In a lock cylinder, this pin rides on the key's shallowest cut and must bring the joint with the driver above it to the plug's surface, within 0.1 mm. Radii from the plug's axis: bottom of the cut 2.5 mm, plug surface 5.465 mm, bore of the fixed shell 5.5 mm. The pin slides in a 2.25 mm hole in the plug, climbs key flanks of 30 degrees that end in a flat 1 mm wide, and turns with the plug past the shell's bore; four per lock make 200,000 a year, for outdoor use without regular oiling.

The length follows from the radii: 2.5 + 2.9 = 5.4 mm, which puts the top 0.065 mm under the plug's surface. Since that leaves little room for error, finished pins are sorted by length.

Brass C260 heads well from wire and does not rust. The pin is 2.2 mm in diameter, 0.05 mm under its hole, with no undercut.

The top cannot be flat. At 5.4 mm up, a corner 1.1 mm off the pin's axis lies at √(5.4² + 1.1²) = 5.51 mm from the plug's axis and would rub in the 5.5 mm bore. So the top is crowned and falls by 0.27 mm to the rim, which also helps the pin to find a hole in the shell.

The lower end is rounded to 1 mm radius, so it climbs the key's flanks and settles on the narrow flat.

The part in OpenSCAD (millimetres):

```openscad
// Key pin C.

$fn = 96;

DEPTHS = [["A", 1.5], ["B", 2], ["C", 2.5]];  // radius of the key at a cut
TUMBLER_D = 2.2;
TUMBLER_TIP_R = 1;
SHEAR = 5.4;

function depth(size) = [for (d = DEPTHS) if (d[0] == size) d[1]][0];

// A profile of (radius, z) revolved about z.
module turned(points) {
    rotate_extrude() polygon(points);
}

// A crown that passes under the bore, and a chamfer that finds the shell's hole.
function key_pin_top(size) =
    let (r = TUMBLER_D / 2, length = SHEAR - depth(size))
    [[r, length - 0.27], [r - 0.17, length - 0.08], [0.3, length], [0, length]];

// The rounded tip, from the flat at its end up to the side.
function key_pin_tip() =
    [for (i = [0 : $fn / 4])
        let (a = -90 + i * 360 / $fn)
        [TUMBLER_D / 2 - TUMBLER_TIP_R + TUMBLER_TIP_R * cos(a),
         TUMBLER_TIP_R + TUMBLER_TIP_R * sin(a)]];

module make_key_pin(size) {
    turned(concat([[0, 0]], key_pin_tip(), key_pin_top(size)));
}

make_key_pin("C");
```
